A lift column on a laboratory bench needs a fixed outer cover, front and rear. Fitters must be able to take off either side alone.

Datum: the top of the column's foot plate, at the column's middle. The plate is 312 mm wide and 100 mm deep, with M3 threads at (±100, ±45).

Inside, a sleeve of 266 x 68 mm travels up and down. Its lower end rises to 329 mm and must not come into view. A loose cap closes the top: its rebate is 272.4 x 75.4 mm with corners of 2.7 mm radius, its floor lies at 334 mm, and its two screws clamp what stands in it. The sleeve hangs from the machine's head, which at its lowest is 4 mm above the cap. In front, the vessel plate's rear edge lies at y -45, with its top 201 mm up; the plate lifts off once its four knobs are unscrewed.

Expect splashes and wiping with solvent, and no load but a careless elbow. We build 400 columns a year.

The column is symmetrical, so one piece can serve front and rear: a U of half the depth, 800 a year. Laser-cut and folded steel needs no tool, and the coating stands wiping.

Two halves together measure 272 x 75 mm outside, which leaves 0.2 mm all round in the cap's rebate. With 1.2 mm sheet the inside is 269.6 x 72.6 mm, so the sleeve passes with 1.8 mm at the ends and 2.3 mm at the faces. The outer bend radius of 2.4 mm fits the cap's corners.

The cover reaches 334 mm, 5 mm above the sleeve's highest lower end.

At the foot a 12 mm flange turns outward, with two 3.4 mm holes over the threads at y 45. Its screws are reached from outside, and once the cap is slackened and slid up, the half comes away. The cap's rebate is 11 mm deep, so the head must be raised first. For the front half the vessel plate comes off too, as its edge lies right over the screws and 7.5 mm from the wall; the half then lifts out. The flange stops short of the corners and the bends there start 3.4 mm above the plate, so the folds don't meet. Side walls that started as high over their whole depth would leave a slot 3.4 mm high and 75 mm long under each side of the column, and a splash on the plate could run in. So between the corners they reach down to 0.4 mm above the plate, which lets the flange seat first. Once both halves are screwed down, that gap and the corners, which must stay open for the folds, are closed from outside with a bead of neutral-cure silicone, carried round the corners to the ends of the flanges. Whoever takes a half off cuts the bead, renews it afterwards and lets it cure before the head comes down.

CAD program (CadQuery, mm):

```python
"""Column cover. The rear half; the front half is the same piece."""

import cadquery as cq

CLEAR = {2: 2.4, 2.5: 2.7, 3: 3.4, 4: 4.5, 5: 5.5, 6: 6.6, 8: 9}

BASE_TOP = 60
COLUMN_W = 272
COLUMN_D = 75
COLUMN_T = 1.2
COLUMN_TOP = 410
COLUMN_FLANGE = 12
COLUMN_GAP = 0.4  # under the side walls, so that the flange seats first
FOOT_T = 16
FOOT_TOP = BASE_TOP + FOOT_T
COLUMN_SCREWS = [(-100, 45), (100, 45)]

x, y, h, bend = COLUMN_W / 2, COLUMN_D / 2, COLUMN_TOP - FOOT_TOP, 2 * COLUMN_T

walls = (
    cq.Workplane("XY")
    .workplane(offset=bend + 1)
    .moveTo(x, 0)
    .lineTo(x, y - bend)
    .tangentArcPoint((-bend, bend))
    .lineTo(-x + bend, y)
    .tangentArcPoint((-bend, -bend))
    .lineTo(-x, 0)
    .lineTo(-x + COLUMN_T, 0)
    .lineTo(-x + COLUMN_T, y - bend)
    .tangentArcPoint((COLUMN_T, COLUMN_T))
    .lineTo(x - bend, y - COLUMN_T)
    .tangentArcPoint((COLUMN_T, -COLUMN_T))
    .lineTo(x - COLUMN_T, 0)
    .close()
    .extrude(h - bend - 1)
)

flange = (
    cq.Workplane("YZ")
    .moveTo(y - COLUMN_T, 10)
    .lineTo(y - COLUMN_T, bend)
    .tangentArcPoint((bend, -bend))
    .lineTo(y + COLUMN_FLANGE, 0)
    .lineTo(y + COLUMN_FLANGE, COLUMN_T)
    .lineTo(y + COLUMN_T, COLUMN_T)
    .tangentArcPoint((-COLUMN_T, COLUMN_T))
    .lineTo(y, 10)
    .close()
    .extrude(x - bend - 1, both=True)
)

cover = walls.union(flange)

# Only the corners stay open for the folds; a bead of silicone closes them and the gap under the side walls
for side in (-x, x - COLUMN_T):
    cover = cover.union(
        cq.Workplane("XY", origin=(side, 0, COLUMN_GAP)).box(
            COLUMN_T, y - bend - 1, bend + 1 - COLUMN_GAP, centered=False
        )
    )

cover = cover.cut(
    cq.Workplane("XY").pushPoints(COLUMN_SCREWS).circle(CLEAR[3] / 2).extrude(COLUMN_T)
)

result = cover
```
